The contact tip passes the welding current to the moving wire, and is the part of the torch that wears fastest.

- It screws by hand or pliers into a holder with an M8 thread, 11 mm deep, and seats on the holder's flat face.
- Standard pattern, so that dealers' spares fit: M8, 30 mm long in all, 20 mm of it in front of the face.
- Wire 1.2 mm, at up to 20 m/min; current 400 A.
- The wire comes out of a steel liner, 4 mm across, that ends at the tip's rear and lies loose in a 5.5 mm gas passage.
- Shielding gas flows round it inside a nozzle with a 16 mm bore, whose mouth is 22 mm in front of the face.
- Arc heat and spatter; the holder is water-cooled.
- 200 a year with new torches.

Current comes in through the holder and heat leaves through it, so the tip is copper, turned from rod. The wire runs in a 1.4 mm bore, 0.2 mm larger than itself: loose enough to feed, and close enough to keep touching. The bore is nearly 28 mm long, about 20 diameters, so it is drilled from both ends.

The liner can lie 0.75 mm off the axis, and the wire has only 0.1 mm to each side in the bore, so a new wire would stub on a flat rear face. The rear end therefore has a 60° countersink, 4 mm across and about 2.3 mm deep. It catches a wire that comes up to 1.4 mm off the axis, which leaves 0.65 mm for the wire's own play in the liner.

The shoulder is 10 mm across and meets the holder's face on a ring of 28 mm². If the thread carried nothing, that ring would still pass 400 A at 14 A/mm². A 6.2 mm relief behind the shoulder lets it seat before the thread runs out.

The front stays 10 mm across for 12 mm, which gives pliers a hold, and then tapers to 6 mm at the end. The gas gap to the nozzle opens from 3 to 5 mm there, where spatter gathers first.

The model, in CadQuery:

```python
"""Contact tip. M8 x 30 for 1.2 mm wire"""

from math import radians, tan
import cadquery as cq

WIRE_D = 1.2
TIP_L = 30
TIP_THREAD = 10
COUNTERSINK_D = 4  # leads the wire in from a liner that lies off the axis
CHAMFER = 0.8

out, bore = TIP_L - TIP_THREAD, WIRE_D + 0.2
sunk = (COUNTERSINK_D - bore) / 2 / tan(radians(30))  # depth of the 60 degree countersink

# half section through (radius, z) corners
result = (
    cq.Workplane("XZ")
    .polyline([
        (bore / 2, sunk - TIP_THREAD),
        (COUNTERSINK_D / 2, -TIP_THREAD),
        (4 - CHAMFER, -TIP_THREAD),
        (4, CHAMFER - TIP_THREAD),
        (4, -2),
        (3.1, -2),
        (3.1, 0),
        (5, 0),
        (5, out - 8),
        (3, out),
        (bore / 2, out),
    ])
    .close()
    .revolve(360, (0, 0), (0, 1))
)
```
